Hot coolant enters a car's heater core through this pipe, from a clamped hose of 16 mm bore. The datum is the centre of the rim of a collar on the core's tank. The collar has a 17.1 mm bore and a 1.5 mm wall, is 4 mm deep and opens inside with a 3 mm radius; two notches in its rim, 3 mm wide and 0.6 mm deep, lie in line with the upward direction. The hose end must finish 52 mm out from the rim and 174 mm up, leaning 4 degrees back towards the core, and nothing may reach further out than 83 mm. Fitting the hose pushes along its end with 100 N. The collar is aluminium; the joint is furnace-brazed, and must keep its angle beforehand. Volume is 30,000 a year.

One bend gets from collar to hose: about 40 mm straight out, 94 degrees on a 22 mm radius, then a long straight leg. The outermost point is 71 mm from the rim. So tight a bend needs a mandrel and soft stock, so the pipe is annealed 3003 drawn tube.

It is 17 mm outside, which stretches the hose by 6%. A bead 18.5 mm across, 5 mm from the tip, keeps the hose on, with plain pipe behind it for the clamp. The push acts 64 mm from the rim: 6.4 N·m on a 17 x 1.4 mm section is 26 MPa, against about 41 at yield.

At the root, an upset bead 20.5 mm across sits on the collar and is staked into its notches. The end is flared over the inner radius, so the collar is clinched between them.

The part in CadQuery (millimetres):

```python
"""Inlet pipe. Z points out of the collar and Y up; the origin is on the collar's axis, 1 mm below its rim, towards the tank."""

import math

import cadquery as cq

PORTED_T = 2
GAP = 0.05  # a side, for the filler
TANK_TOP = 12
COLLAR_H = 2
COLLAR_T = 1.5
BELL_R = 3  # a collar's mouth inside the tank
KEY_W, KEY_H = 3, 0.6  # two notches in each collar's rim keep its pipe from turning
COLLAR_TOP = TANK_TOP + COLLAR_H
PIPE_D, BEND_R, TIP_CHAMFER = 17, 22, 0.4
PIPE_WALL = 1.4
BEAD_D, BEAD_R, BEAD_AT = 18.5, 2.5, 5
STOP_D, STOP_H, STOP_R = 20.5, 1.6, 1.2  # the upset bead that sits on the collar
FLARE = 60  # degrees round the collar's mouth
INLET = dict(run=41.5, bend=94, rise=150.5)
PORT_D = PIPE_D + 2 * GAP
PIPE_ROOT = TANK_TOP - PORTED_T + BELL_R


def pipe_path(run, bend, rise):
    def elbow(angle):
        a = math.radians(angle)
        return BEND_R * (1 - math.cos(a)), run + BEND_R * math.sin(a)

    return (
        cq.Workplane("YZ")
        .moveTo(0, 0)
        .lineTo(0, run)
        .threePointArc(elbow(bend / 2), elbow(bend))
        .polarLine(rise, 90 - bend)
        .wire()
    )


def pipe_form(path, inset):
    """The pipe as a solid, inset from its outer skin, with the hose bead."""
    tip, along = path.val().positionAt(1), path.val().tangentAt(1)
    bead = cq.Solid.makeTorus(BEAD_D / 2 - BEAD_R, BEAD_R - inset, tip - along * BEAD_AT, along)
    return cq.Workplane("XY").circle(PIPE_D / 2 - inset).sweep(path).union(cq.Workplane(obj=bead))


def pipe(run, bend, rise):
    path, seat = pipe_path(run, bend, rise), COLLAR_TOP - PIPE_ROOT
    part = pipe_form(path, 0).faces(">Y").edges().chamfer(TIP_CHAMFER)
    root = (
        cq.Workplane("XZ")
        .moveTo(0, 0)
        .lineTo(PORT_D / 2, 0)
        .lineTo(PORT_D / 2, seat)
        .lineTo(STOP_D / 2, seat)
        .lineTo(STOP_D / 2, seat + STOP_H - STOP_R)
        .tangentArcPoint((STOP_D / 2 - STOP_R, seat + STOP_H), relative=False)
        .lineTo(0, seat + STOP_H)
        .close()
        .revolve(360, (0, 0), (0, 1))
    )
    # the bead is staked into the collar's notches
    keys = cq.Workplane("XY", origin=(0, 0, seat)).box(KEY_W, PORT_D + 2 * COLLAR_T, 2 * KEY_H)
    part = part.union(root).union(keys).cut(pipe_form(path, PIPE_WALL))

    # the root is expanded and flared, and clinches the collar against the bead
    def mouth(r, angle):
        a = math.radians(angle)
        return PORT_D / 2 + BELL_R - r * math.cos(a), -r * math.sin(a)

    inner = BELL_R + PIPE_WALL + GAP
    flare = (
        cq.Workplane("XZ")
        .moveTo(*mouth(BELL_R, 0))
        .threePointArc(mouth(BELL_R, FLARE / 2), mouth(BELL_R, FLARE))
        .lineTo(*mouth(inner, FLARE))
        .threePointArc(mouth(inner, FLARE / 2), mouth(inner, 0))
        .close()
        .revolve(360, (0, 0), (0, 1))
    )
    return part.union(flare)


result = pipe(**INLET)
```
